This hatch closes the battery bay of a research drone and is opened by hand at every battery change, without tools. Measured aft from its front end, on a level ledge, its half width is 22 mm at 0, 47 at 104, 62 at 268 and 67 from 388 to 522. The opening inside the ledge has a half width of 20 mm at 40, 41 at 113 and 48 from 248 to 511. The top must continue the body, whose crest stands about 18 mm over the ledge at 38, 30 at 328 and 21 at 478. The next hatch has two tongues, 12 mm wide and 30 mm either side of the middle, which reach 4 mm under the rear edge and must be held down. An antenna bush, 11 mm across with a 22 mm flange below, sits at 462, 35 mm left of the middle. The body has a finger notch on each side of the hatch, from 202 to 274, which slopes down aft to 8 mm over the ledge and bares the hatch's side for gripping. Suction reaches 29 N, in rain. We need 20 a year.

The hatch has to be light, follow a double curve and come off by hand. I mould it in foam like the body round it, with 1.5° of draft on every side wall, so it is widest at the ledge and lifts out freely.

From below it is hollowed to a skin of about 5.5 mm, which thins to 4.7 mm at the rear, where the crest falls. The hollow widens to 59 mm in half width but is only 48 mm at the rear, which leaves a rim wide enough for magnets.

Six magnet seats, 10 mm across and 3 mm deep, open downward: two near the front end and four at the rear. With mating magnets in the ledge they hold 90 N, three times the suction. The closed rear rim, 7 mm long, presses on the next hatch's tongues.

Round the antenna's hole a solid post stays in the hollow, at least 28 mm across, so that the bush's flange has foam to be glued to. The bush fills only the hole's lowest 4 mm. Left open, the rest would be a cup about 18 mm deep, without a drain, in which rain would stand round the antenna's connector. So once the antenna is screwed in, I fill the top 5 mm of the cup, above the connector, flush with neutral-cure silicone. It cures from the air, so a deeper filling would stay soft. To change the antenna, the silicone is cut out and renewed.

CAD program (FreeCAD, mm):

```python
"""Battery hatch, in the drone's frame: x runs aft, with the hatch's front end at 222; y to the right, from the middle; z up, with the ledge at 156."""

import math
import FreeCAD as App
import Part
from FreeCAD import Vector

LEFT, RIGHT = -1, 1
SIDES = (LEFT, RIGHT)
DRAFT = 1.5
PARTING = 96  # height of the seam between the two mouldings
BODY_ROWS = [  # x, half width, belly, spine, fullness of the shoulder
    (12, 24, 85, 104, 3), (42, 42, 72, 116, 3.5), (100, 61, 59, 134, 4), (168, 73, 47, 152, 4.5), (260, 80, 35, 174, 4.5),
    (400, 83, 25, 185, 4.5), (550, 84, 14, 186, 4.5), (700, 84, 0, 177, 4.5), (780, 83, 0, 166, 4.5), (870, 82, 4, 154, 4.5),
    (1040, 77, 22, 135, 4), (1140, 69, 36, 120, 4), (1200, 60, 45, 114, 3.5), (1255, 48, 58, 108, 3)]
WALL = 5.5
HATCH_CELLS = [[(256, 18), (330, 40), (490, 55), (610, 59), (678, 59)], [(660, 48), (737, 48)]]  # x, half width
HATCH_HALF = 67
LEDGE_Z = 156
HATCH_SEAMS = (744, 872, 1165)  # x: battery to middle, middle to rear, end
BATTERY_HATCH = [(222, 22), (326, 47), (490, 62), (610, HATCH_HALF), (HATCH_SEAMS[0], HATCH_HALF)]  # x, half width
MAGNET_D, MAGNET_H = 10, 3
MAGNETS = [(x, side * y) for x, y in ((243, 12), (690, 58), (720, 58)) for side in SIDES]  # 90 N in all, against 29 N of suction at top speed
SMA_HEX = 2
STALK_AT = (684, -35)  # the top 5 mm of this hole are filled with silicone round the antenna, against rain
BUSH_D = 11
BUSH_FLANGE = (22, SMA_HEX)


def both_halves(outline):
    """A symmetric outline from its (x, half width) points."""
    return [(x, -half) for x, half in outline] + list(reversed(outline))


def between(a, b, share):
    return a + (b - a) * share


def running(steps):
    """Running totals, from 0."""
    totals = [0]
    for step in steps:
        totals.append(totals[-1] + step)
    return totals


def count_upto(run, s):
    return sum(1 for r in run if r <= s)


def even(rows, count):
    """Rows at even steps, on curves that pass through the given ones without overshoot."""
    steps = [math.hypot(b[0] - a[0], max(abs(v - u) for u, v in zip(a[1:], b[1:]))) for a, b in zip(rows, rows[1:])]
    rates = [[(v - u) / h for u, v in zip(a, b)] for a, b, h in zip(rows, rows[1:], steps)]
    slopes = [rates[0], *([2 * p * q / (p + q) if p * q > 0 else 0 for p, q in zip(a, b)] for a, b in zip(rates, rates[1:])), rates[-1]]
    run, out = running(steps), []
    for i in range(count):
        s = i * run[-1] / (count - 1)
        k = min(count_upto(run, s), len(steps)) - 1
        t, h = (s - run[k]) / steps[k], steps[k]
        out.append([(1 + 2 * t) * (1 - t) ** 2 * a + t * (1 - t) ** 2 * h * p + t * t * (3 - 2 * t) * b + t * t * (t - 1) * h * q
                    for a, b, p, q in zip(rows[k], rows[k + 1], slopes[k], slopes[k + 1])])
    return out


def spline(points, start, end):
    """A cubic through the points at parameters 0, 1, 2 and so on, with the given derivatives at its ends."""
    n = len(points) - 1
    ratios, values = [0.0], [points[0] + start * (1 / 3)]
    for k in range(1, n):
        before = 1 / 4 if k == 1 else 1 / 6
        after = 1 / 4 if k == n - 1 else 1 / 6
        pivot = 1 - before - after - before * ratios[-1]
        ratios.append(after / pivot)
        values.append((points[k] - values[-1] * before) * (1 / pivot))
    poles = [points[-1], points[-1] - end * (1 / 3)]
    for ratio, value in zip(reversed(ratios), reversed(values)):
        poles.append(value - poles[-1] * ratio)
    poles.append(points[0])
    poles.reverse()
    curve = Part.BSplineCurve()
    curve.buildFromPolesMultsKnots(poles, [4] + [1] * (n - 1) + [4], [float(k) for k in range(n + 1)], False, 3)
    return curve


def arch(x, half, base, crown, fullness, spans=16):
    """Half a cross-section: from the base level over the crown, its flanks leaning in by the draft."""
    high = crown - base
    lean = math.tan(math.radians(DRAFT)) * abs(high)
    turns = [k * math.pi / 400 for k in range(401)]
    rise = [0, *(math.sin(t) ** (2 / fullness) for t in turns[1:-1]), 0]
    fine = [Vector(x, (half - lean * r) * math.copysign(abs(math.cos(t)) ** (2 / fullness), math.cos(t)), base + high * r) for t, r in zip(turns, rise)]
    run = running([(b - a).Length for a, b in zip(fine, fine[1:])])
    spots = [(count_upto(run, s) - 1, s) for s in (run[-1] * k / spans for k in range(1, spans))]
    points = [fine[0], *(between(fine[i], fine[i + 1], (s - run[i]) / (run[i + 1] - run[i])) for i, s in spots), fine[-1]]
    ways = [Vector(0, -lean, way * high).normalize() * (run[-1] / spans) for way in (1, -1)]
    return Part.Wire([spline(points, *ways).toShape(), Part.LineSegment(points[-1], points[0]).toShape()])


def body(wall=0, rows=BODY_ROWS, count=40):
    """The body above the seam, reaching a little past it; with a wall, the room inside."""
    base = PARTING - (2 + wall)
    sections = [arch(x + wall, half - wall, base, spine - wall, fullness) for x, half, belly, spine, fullness in even(rows, count)]
    return Part.makeLoft(sections, True, False, False, 8)


def rounded(outline, z, radius, inset=0):
    """A convex outline with rounded corners, moved inwards by the inset."""
    arcs = []
    corners = [Vector(x, y, z) for x, y in outline]
    for i, corner in enumerate(corners):
        u = (corners[i - 1] - corner).normalize()
        v = (corners[(i + 1) % len(corners)] - corner).normalize()
        inward = (u + v).normalize()
        half_angle = inward.getAngle(u)
        centre = corner + inward * (radius / math.sin(half_angle))
        reach = radius / math.tan(half_angle)
        share = (radius - inset) / radius
        arcs.append([between(centre, p, share) for p in (corner + u * reach, centre - inward * radius, corner + v * reach)])
    edges = []
    for i, arc in enumerate(arcs):
        edges.append(Part.LineSegment(arcs[i - 1][2], arc[0]).toShape())
        edges.append(Part.Arc(*arc).toShape())
    return Part.Wire(edges)


def drafted(outline, wide_z, narrow_z, radius=3):
    """A drafted prism over an outline, widest at wide_z: a core or a raised pad of the mould."""
    inset = abs(narrow_z - wide_z) * math.tan(math.radians(DRAFT))
    return Part.makeLoft([rounded(outline, wide_z, radius), rounded(outline, narrow_z, radius, inset)], True, True)


def well(x, y, d, narrow_z, wide_z):
    """A drafted round pocket that is d across at its floor."""
    depth = abs(wide_z - narrow_z)
    return Part.makeCone(d / 2, d / 2 + depth * math.tan(math.radians(DRAFT)), depth, Vector(x, y, narrow_z), Vector(0, 0, wide_z - narrow_z))


def battery_hatch_outside():
    return body().common(drafted(both_halves(BATTERY_HATCH), LEDGE_Z, 210, 7))


def battery_hatch_rooms():
    """Hollows, magnet seats and the antenna's hole, all cored from below."""
    room = body(WALL)
    hollows = [drafted(both_halves(outline), LEDGE_Z - 1, 200, 6).common(room) for outline in HATCH_CELLS]
    hollows = [hollow.cut(well(*STALK_AT, BUSH_FLANGE[0] + 6, LEDGE_Z - 2, 200)) for hollow in hollows]
    return hollows + [well(x, y, MAGNET_D, LEDGE_Z + MAGNET_H, LEDGE_Z - 1) for x, y in MAGNETS] + [well(*STALK_AT, BUSH_D - 1.2, LEDGE_Z + 32, LEDGE_Z - 1)]


hatch = battery_hatch_outside()
for room in battery_hatch_rooms():
    hatch = hatch.cut(room)

result = hatch.removeSplitter()
Part.show(result)
```
